A battery pack must not rattle in its pocket under a robot vacuum cleaner, although packs vary a little in height. The pack weighs 195 g and is 71 mm long and 37.4 mm wide; its underside is formed by two round cells of 18.7 mm diameter, side by side. Below it the door has a flat recess of 66.4 × 32.7 mm, with 2 mm between the recess and the cells. The part fills that gap and carries the pack's weight for years. Sixty thousand are needed a year.

A soft sheet that is thicker than the gap takes up the scatter, so I cut the pad from 3 mm foam. It is pressed to 2 mm under the cells, and a pack that is a few tenths shorter is still held.

The cells touch it along two bands. Pressed in by 1 mm, each band is about 8.4 mm wide, so together they bear on some 1,060 mm². The pack's 1.9 N then needs 1.8 kPa, which soft foam gives at this squeeze. How much it sets over the years has to be tested.

At 63 × 29.4 mm with round corners, it covers both bands and leaves 1.7 mm all round in the recess, so it can spread and is easy to place on its adhesive.

CAD program (CadQuery, mm):

```python
"""Battery pad."""

import cadquery as cq

BATTERY = (71, 37.4)

BATTERY_FOAM = 3
thickness = BATTERY_FOAM

result = (
    cq.Workplane("XY")
    .rect(BATTERY[0] - 8, BATTERY[1] - 8)
    .extrude(thickness)
    .edges("|Z")
    .fillet(3)
)
```
